Service staff must be able to read the type and serial number of a motor's position sensor when they order a new one. The sensor's cap has a flat, smooth top of glass-filled PBT, an octagon about 72 mm across flats. With the cap's centre as zero and x toward the connector, a shallow panel takes up −20.5 to −8.5 mm; the rest is free. Coolant, oil and wiping cloths reach the surface, which warms to about 85 °C. 30,000 are applied a year, by hand.

The text has to outlast oil and wiping, so paper is out. Polyester film with an adhesive back stands both and the 85 °C, and it takes printing well.

The label is 20 × 50 mm. Centred 8 mm from the middle toward the connector, it spans x from −2 to 18 mm. It stays 6.5 mm off the panel, and its corners keep clear of the octagon's slanted edges. There is room for a few lines of type large enough to read inside a machine.

At 0.1 mm the film lies flat and offers a cloth little edge to catch. Corners of 0.5 mm radius are less apt to lift than sharp ones. The outline is a plain rectangle, so it is die cut from self-adhesive film.

CAD program (build123d, mm):

```python
"""Encoder label. The origin is the label's own centre, 8 mm from the cap's centre toward the connector (+x); z = 0 is the adhesive side."""

from build123d import *

LABEL = (20, 50)
LABEL_T = 0.1


def both_sides(half):
    """An outline that is symmetric about x, from its corners below the x axis."""
    return [*half, *[(x, -y, *rest) for x, y, *rest in reversed(half) if y]]


def outline(corners):
    """A face through corners (x, y) or (x, y, radius)."""
    with BuildSketch() as sketch:
        Polygon(*[corner[:2] for corner in corners])
        for x, y, *radius in corners:
            if radius:
                fillet(sketch.vertices().sort_by_distance((x, y, 0))[0], radius[0])
    face = sketch.face()
    return face if face.normal_at().Z > 0 else -face


def box_corners(length, width, radius):
    return both_sides([(-length / 2, -width / 2, radius), (length / 2, -width / 2, radius)])


corners = box_corners(*LABEL, 0.5)
thickness = LABEL_T
holes = ()
windows = ()

with BuildPart() as piece:
    with BuildSketch():
        add(outline(corners))
        for x, y, d in holes:
            with Locations((x, y)):
                Circle(d / 2, mode=Mode.SUBTRACT)
        for window in windows:
            add(outline(window), mode=Mode.SUBTRACT)
    extrude(amount=thickness)

result = piece.part
```
